A sheet-metal box that houses cameras is open at the back. We need an inner frame there, against which a removable cover can seal.

The box measures 545 mm wide and 275.5 mm high inside, with 1.5 mm side walls, all aluminium. Its centre is the datum. The cover is 540 × 270 mm and has fourteen 4.5 mm holes on a rectangle of 516 × 246 mm, with five equal spaces along the width and two up the height. Between cover and frame lies a foam ring, 24 mm wide and centred on those holes. It must be pressed to 4 mm and no further.

Everything in the box goes in and out through your opening, so keep that as large as the seal allows. Humid air, dripping water; 50 a year.

The frame fills the back of the box exactly, 545 × 275.5 mm, so it can be welded all round and closes every path past the foam. It is the same aluminium as the box, 5052, and is painted with it.

The opening is 492 × 222 mm with 10 mm corners. That is the cover's size less 24 mm on each side, the largest that still backs the whole foam ring.

The cover needs threads and a fixed distance. Fourteen 7.1 mm holes take pressed-in M4 standoffs that rise 4 mm above the frame and stop the cover there. The sheet is 2 mm thick, which gives the standoffs a grip that the box's 1.5 mm walls wouldn't match.

It is laser-cut flat, without bends.

The part in OpenSCAD (millimetres):

```openscad
// Head lower rim.

$fn = 96;

COVER_T = 2;
HEAD_T = 1.5;
PLATE_T = 3;
STANDOFF_D = 7.1;  // holes of the M4 self-clinching standoffs
RIM = 24;
RIM_PITCH = 125;
RIM_CORNER = 10;
LOWER_W = 548;
LOWER_H = 280;
LOWER_COVER = [540, 270];
LOWER_WALL = LOWER_H - PLATE_T - HEAD_T;

// Places all round a cover, in the middle of its gasket.
function rim_screws(cover) =
    let (
        spans = [cover.x - RIM, cover.y - RIM],
        gaps = [ceil(spans.x / RIM_PITCH), ceil(spans.y / RIM_PITCH)]
    )
    [
        for (i = [0 : gaps.x], j = [0 : gaps.y])
            if (i == 0 || i == gaps.x || j == 0 || j == gaps.y)
                [spans.x * (i / gaps.x - 0.5), spans.y * (j / gaps.y - 0.5)]
    ];

// What a cover of that size closes.
module opening(cover) {
    offset(r = RIM_CORNER)
        square([cover.x - 2 * (RIM + RIM_CORNER), cover.y - 2 * (RIM + RIM_CORNER)], center = true);
}

width = LOWER_W;
height = LOWER_WALL;
cover = LOWER_COVER;

linear_extrude(height = COVER_T)
    difference() {
        square([width - 2 * HEAD_T, height], center = true);
        opening(cover);
        for (spot = rim_screws(cover))
            translate(spot)
                circle(d = STANDOFF_D);
    }
```
